This piece closes the lead channel under a quadcopter's rear arm, carries the arm's lower hinge bearing, and is the foot at that corner.

- Datum: hinge axis at x = y = 0; ground at z -13.2.
- The arm is ABS. Its underside is at z 3.7 up to x 22, and at z 0 from x 26.5.
- Its opening, at z 0 and narrowing upward by 0.6° a side: 4.2 radius round the hinge; 6.6 wide along the arm, centred on y 7.3; 16.4 diameter round the motor axis at (80.9, 7.3). Ribs and a 0.7 mm ledge lie 1.0 above the underside.
- Lower bearing: a fixed ring of 6.6 bore, z 0.6 to 3.2. The arm turns 120° in it by hand.
- Hard landing: 5 N up at the foot, and 44 N sideways in the ring. The arm relies on this piece to make its open channel stiff.
- The leads are in place first; the arm need not open again.
- Yearly need: 200,000.

Since the arm never has to be opened, I weld the cover in ultrasonically along nearly its whole edge, which turns the channel into a closed box. ABS matches the arm and welds to it.

The plate is 1.0 mm thick and follows the opening with 0.04 mm of play on each side. A bead round its edge stands proud enough to melt 0.2 mm into each wall. Its 20° lead-in lets the cover start by hand, and ribs and ledge set the depth. The plate's edge has the opening's own 0.6° draft, counted from z 0. In the neck and round the hinge that draft takes 0.039 mm a side at the mouth and 0.049 mm at full depth: a straight edge would barely enter there, and would end 0.01 mm too wide on each side.

The hinge peg is 6.4 mm across with a 4.2 mm core. The 44 N act about 1.8 mm below its root: 79 N·mm on 21 mm³ is 4 MPa.

The foot stands right under the motor, so the landing force goes up through the plate into the ledge. It tapers from 5.8 × 4.8 to 4.4 × 3.4 mm and is hollow from above, with walls of about 1 mm, to avoid sink marks. At the hinge end the edge is cut back 0.7 mm, so that the gate's stub stays clear of the arm.

The part in CadQuery (millimetres):

```python
"""Rear left arm cover."""

import math
import cadquery as cq

ARM_WALL = 1.1  # arms and cradle
THIN = 1.0  # covers, pod, camera and battery case
DRAFT = 0.6
LEAD = 0.4  # lead-in chamfers
GATE_ROOM = 0.7
HINGE, MOTOR = (24.8, 34), (91, 81)
CRANK = 7.3
FLOOR = 13.2
WIDE = 8.8
DIP = 22
NECK_LOW = 3.7
NECK_TOP = 9.7
ROOT_R = 5.3
DIP_RUN = 4.5
ROOT_IN, ROOT_OUT, NECK_BEND = (2.4, -4.4), (-2.6, 4.3), 9  # where the neck's sides leave the root, and where the inner one straightens
CUP_D = 18.6
FOOT_TOP, FOOT_TIP = (2.9, 2.4), (2.2, 1.7)  # half sizes
HINGE_PEG_D = 6.4
RING_FOOT = 0.6
WELD_FIT = 0.04
WELD_BITE, WELD_LEAD, WELD_BEAD_H = 0.2, 20, 0.8  # the shear bead on the cover's edge melts so far into each wall, while the welder's nest backs them; its lead-in and height


def tan(degrees):
    return math.tan(math.radians(degrees))


def centred(half_x, half_y, r, at):
    x, y = at
    return [(x - half_x, y - half_y, r), (x + half_x, y - half_y, r), (x + half_x, y + half_y, r), (x - half_x, y + half_y, r)]


def corners(points):
    """Each corner of an outline with the ways in and out, and its radius."""
    spots = [cq.Vector(*p[:2]) for p in points]
    for k, p in enumerate(points):
        yield spots[k], (spots[k] - spots[k - 1]).normalized(), (spots[(k + 1) % len(spots)] - spots[k]).normalized(), p[2] if len(p) > 2 else 0


def inset(points, by):
    """The outline moved inward; its radii follow."""
    sense = math.copysign(1, sum(a[0] * b[1] - b[0] * a[1] for a, b in zip(points, [*points[1:], points[0]])))
    out = []
    for at, a, b, r in corners(points):
        spot = at + cq.Vector(0, 0, sense).cross(a + b) * (by / (1 + a.dot(b)))
        out.append((spot.x, spot.y, r and max(r - by * math.copysign(1, a.cross(b).z * sense), 0.2)))
    return out


def outline(points, z):
    ends, edges, up = [], [], cq.Vector(0, 0, z)
    for at, a, b, r in corners(points):
        half = math.acos(max(-1, min(1, a.dot(b)))) / 2
        reach = r * math.tan(half)
        mid = at + (b - a).normalized() * (r / math.cos(half) - r) + up if r else None
        ends.append((at - a * reach + up, mid, at + b * reach + up))
    for (start, mid, end), following in zip(ends, [*ends[1:], ends[0]]):
        if mid is not None:
            edges.append(cq.Edge.makeThreePointArc(start, mid, end))
        edges.append(cq.Edge.makeLine(end, following[0]))
    return cq.Wire.assembleEdges(edges)


def between(first, z0, second, z1):
    """A loft with straight sides from one outline to another."""
    return cq.Solid.makeLoft([outline(first, z0), outline(second, z1)], True)


def prism(points, z0, z1, draft=DRAFT):
    """The outline at z0, extruded to z1 and narrowing by its draft."""
    return between(points, z0, inset(points, abs(z1 - z0) * tan(draft)), z1)


def post(at, d, z0, z1, draft=DRAFT):
    """A boss or hole of diameter d at z0, narrowing by its draft toward z1."""
    base, high = cq.Plane((*at, z0), (0.8, 0.6, 0), (0, 0, z1 - z0)), abs(z1 - z0)
    return cq.Solid.makeCone(d / 2, d / 2 - high * tan(draft), high).moved(cq.Location(base))


def arm_span():
    return math.sqrt(math.dist(HINGE, MOTOR) ** 2 - CRANK ** 2)


def arm_plan(end):
    inner, outer = CRANK - WIDE / 2, CRANK + WIDE / 2
    return [(-2, -2.5), ROOT_IN, (NECK_BEND, inner, 6), (end, inner), (end, outer), (outer - 2, outer, 5), ROOT_OUT]


def along_arm(profile):
    return cq.Workplane("XZ").polyline([p[:2] for p in profile]).close().extrude(60, both=True)


def weld_bead():
    """Round the cover's edge, as moulded: widest at the outer face. Along the neck it follows the channel's draft."""
    span, edge, lead = arm_span(), ARM_WALL - WELD_BITE, WELD_BEAD_H * tan(WELD_LEAD)
    neck, half = edge + NECK_LOW * tan(DRAFT), WIDE / 2
    stations = [(DIP, NECK_LOW, half - neck), (DIP + DIP_RUN, 0, half - edge), (span, 0, half - edge)]
    sections = [
        cq.Wire.makePolygon(
            [
                cq.Vector(x, CRANK + wide, z),
                cq.Vector(x, CRANK + wide - lead, z + WELD_BEAD_H),
                cq.Vector(x, CRANK - wide + lead, z + WELD_BEAD_H),
                cq.Vector(x, CRANK - wide, z),
            ],
            close=True,
        )
        for x, z, wide in stations
    ]
    return (
        cq.Workplane(obj=prism(inset(arm_plan(span), neck), NECK_LOW, NECK_LOW + WELD_BEAD_H, WELD_LEAD))
        .union(cq.Workplane(obj=post((0, 0), 2 * (ROOT_R - neck), NECK_LOW, NECK_LOW + WELD_BEAD_H, WELD_LEAD)))
        .cut(cq.Workplane("YZ", origin=(DIP, 0, 0)).rect(100, 100).extrude(100))
        .union(cq.Workplane(obj=cq.Solid.makeLoft(sections, True)))
        .union(cq.Workplane(obj=post((span, CRANK), CUP_D - 2 * edge, 0, WELD_BEAD_H, WELD_LEAD)))
    )


def cover_piece():
    """Closes the wire channel, and carries the hinge's peg and the foot."""
    motor, edge = (arm_span(), CRANK), ARM_WALL + WELD_FIT
    below = [(-40, NECK_LOW), (DIP, NECK_LOW), (DIP + DIP_RUN, 0), (130, 0), (130, -5), (-40, -5)]

    # the channel's draft keeps the play alike at every height
    cover = (
        cq.Workplane(obj=prism(inset(arm_plan(motor[0]), edge), 0, NECK_TOP))
        .union(cq.Workplane(obj=post((0, 0), 2 * (ROOT_R - edge), 0, NECK_TOP)))
        .union(cq.Workplane(obj=post(motor, CUP_D - 2 * edge, 0, THIN)))
        .intersect(along_arm(inset(below, -THIN)))
        .union(weld_bead())
        .cut(along_arm(below))
    )
    gate = cq.Workplane("XY", origin=(-2 * ROOT_R, -ROOT_R, 0)).box(
        ROOT_R + edge + GATE_ROOM, 2 * ROOT_R, NECK_TOP, centered=False
    )
    cover = cover.cut(gate)

    peg = (
        cq.Workplane("XY", origin=(0, 0, RING_FOOT))
        .circle(HINGE_PEG_D / 2)
        .extrude(NECK_LOW - RING_FOOT)
        .faces("<Z")
        .edges()
        .chamfer(LEAD)
    )
    cover = cover.union(peg).cut(cq.Workplane(obj=post((0, 0), HINGE_PEG_D - 2 * ARM_WALL, RING_FOOT, NECK_LOW)))

    top, tip = (centred(*half, 0.7, motor) for half in (FOOT_TOP, FOOT_TIP))
    foot = cq.Workplane(obj=between(top, 0, tip, -FLOOR))
    hollow = cq.Workplane(obj=between(inset(top, THIN), THIN, inset(tip, THIN), 1.5 - FLOOR))
    return cover.union(foot).cut(hollow)


result = cover_piece()
```
